Operators and service staff must be able to read a vacuum pump's type, serial number and ratings on the machine itself, from a plate on the front of its oil box. That wall is flat, painted cast iron with a free area 430 mm wide and 125 mm high; behind it is oil mist, so it may not be pierced. The plate carries no load, but it is wiped by hand, meets mineral oil, and follows the wall from 5 to 80 °C; 500 are needed a year.

The plate has to stay flat and legible on a warm, oily wall that can't be drilled, so it is glued on and has no holes. Aluminium sheet doesn't rust where its paint is scratched, and white paint gives dark lettering a clear ground.

At 130 x 56 mm it fits well inside the free area. The sheet is 0.5 mm thick and cut by laser, which needs no press tool for 500 a year.

Aluminium grows more than iron. From 20 to 80 °C the difference is 130 mm × 0.000013 × 60 = 0.1 mm, or 0.05 mm at each end, which the adhesive has to take up.

A cloth or a hand passes over the edge, so the front edge is broken by 0.2 mm all round and the corners have a radius of 1 mm.

CAD program (build123d, mm):

```python
"""Name plate."""

from build123d import *

EDGE_BREAK = 0.3  # on the cut edges of pieces that are too large to tumble
NAME_PLATE_L, NAME_PLATE_W, NAME_PLATE_T = 130, 56, 0.5
NAME_PLATE_BREAK = 0.2


def outline(corners):
    """A polygon; a third number rounds its corner."""
    clockwise = sum(a[0] * b[1] - a[1] * b[0] for a, b in zip(corners, corners[1:] + corners[:1])) < 0
    with BuildSketch() as sketch:
        Polygon(*[c[:2] for c in (corners[::-1] if clockwise else corners)], align=None)
        for corner in corners:
            if len(corner) == 3:
                fillet(sketch.vertices().sort_by_distance((*corner[:2], 0))[0], corner[2])
    return sketch.sketch


def oblong(u0, u1, v0, v1, r=0):
    return outline([(u, v, r) if r else (u, v) for u, v in ((u0, v0), (u1, v0), (u1, v1), (u0, v1))])


def centred(length, width, r=0):
    return oblong(-length / 2, length / 2, -width / 2, width / 2, r)


def prism(shape, z0, z1, on=Plane.XY, mode=Mode.ADD, taper=0):
    extrude(on.offset(z0) * shape, abs(z1 - z0), dir=on.z_dir * (1 if z1 > z0 else -1), taper=taper, mode=mode)


def faces_in(part, *planes):
    return ShapeList(face for plane in planes for face in part.faces().filter_by(plane) if abs(plane.to_local_coords(face.center()).Z) < 0.01)


def break_edges(faces, size=EDGE_BREAK):
    """Chamfers the outlines of cut faces that a hand meets."""
    chamfer([edge for face in faces for edge in face.outer_wire().edges()], size)


def name_plate_blank():
    return centred(NAME_PLATE_L, NAME_PLATE_W, 1)


with BuildPart() as plate:
    prism(name_plate_blank(), 0, NAME_PLATE_T)
    break_edges(faces_in(plate.part, Plane.XY.offset(NAME_PLATE_T)), NAME_PLATE_BREAK)

result = plate.part
```
